This part holds a swivelling joint on a 44 mm aluminium plate of a motion platform. Heights are from the plate's face.

- Plate: a Ø60 seat, 29 mm deep, and six M6 threads, 15 mm deep, on Ø82.
- Swivel: a Ø25 stem in two tapered roller bearings, 25 × 47 × 15, back to back. The upper one stands from 0 to 15 mm, the lower from −3 to −18 mm; a locknut follows below.
- Seal: 30 × 47 × 7, directly above the upper bearing.
- Load: a leg pulls or pushes at a pin 50 mm up, in any direction, with 8.1 kN in use and an estimated 19 kN in a rare overrun.
- Room: the leg's fork sweeps down to 28 mm, its foot to 24 mm at 57 mm from the axis, and the next joint is 125 mm away, centre to centre.

Indoors, dusty. 360 a year.

The bearings must stay in line under a side load 50 mm above the plate, so one piece carries both. It is turned from a C45 slug, drilled and zinc plated. A spigot sinks 18 mm into the Ø60 seat and takes the side force, which leaves the screws only to hold the flange down.

Inside, a 3 mm rib with a Ø41 bore parts the two bearing seats and sets both outer rings. Above the plate the upper seat runs on to 22 mm for the seal, and stays 6 mm under the fork.

The flange is Ø108, so neighbours keep 17 mm between them. Its 9 mm rim rises in a cone to Ø64. The worst 19 kN pull, a slanting one, tips it about its rim with 1,400 N m. If only the two farthest screws held it, 89 mm away, each would see 7.8 kN, which an M6 of class 8.8 bears. Their heads are sunk, with 7 mm of steel beneath.

CAD program (CadQuery, mm):

```python
"""Joint flange."""

import cadquery as cq

SLIP = 0.05
SEAT = 0.01
LEAD_IN = 0.5
CLEAR = {2.5: 2.9, 3: 3.4, 4: 4.5, 5: 5.5, 6: 6.6, 8: 9, 10: 10.5, 16: 18}
HEAD_ROOM = {5: 9.5, 6: 11, 16: 26}
SWIVEL_BEARING = (25, 47, 15)  # 32005 X
FLANGE_D, FLANGE_RIM, FLANGE_ROUND, FLANGE_TOP_D, FLANGE_H = 108, 9, 7, 64, 22
FLANGE_PCD, FLANGE_GRIP = 82, 7
SPIGOT_D, SWIVEL_RIB_D, SWIVEL_RIB = 60, 41, 3
SPIGOT_L = SWIVEL_RIB + SWIVEL_BEARING[2]

seat = SWIVEL_BEARING[1] - 2 * SEAT  # N7
seat_r = seat / 2
spigot_r = (SPIGOT_D - SLIP) / 2

flange = (
    cq.Workplane("XZ")
    .polyline([
        (seat_r, -SPIGOT_L + LEAD_IN),
        (seat_r + LEAD_IN, -SPIGOT_L),
        (spigot_r - 1, -SPIGOT_L),
        (spigot_r, -SPIGOT_L + 1),
        (spigot_r, 0),
        (FLANGE_D / 2 - LEAD_IN, 0),
        (FLANGE_D / 2, LEAD_IN),
        (FLANGE_D / 2, FLANGE_RIM),
        (FLANGE_TOP_D / 2, FLANGE_H),
        (seat_r + LEAD_IN, FLANGE_H),
        (seat_r, FLANGE_H - LEAD_IN),
        (seat_r, 0),
        (SWIVEL_RIB_D / 2, 0),
        (SWIVEL_RIB_D / 2, -SWIVEL_RIB),
        (seat_r, -SWIVEL_RIB),
    ])
    .close()
    .revolve(360, (0, 0, 0), (0, 1, 0))
    .edges("%CIRCLE")
    .filter(lambda e: abs(e.Center().z - FLANGE_RIM) < 1e-3)
    .fillet(FLANGE_ROUND)
)

result = (
    flange.copyWorkplane(cq.Workplane("XY", origin=(0, 0, FLANGE_H)))
    .polarArray(FLANGE_PCD / 2, 30, 360, 6)
    .cboreHole(CLEAR[6], HEAD_ROOM[6], FLANGE_H - FLANGE_GRIP, FLANGE_H)
)
```
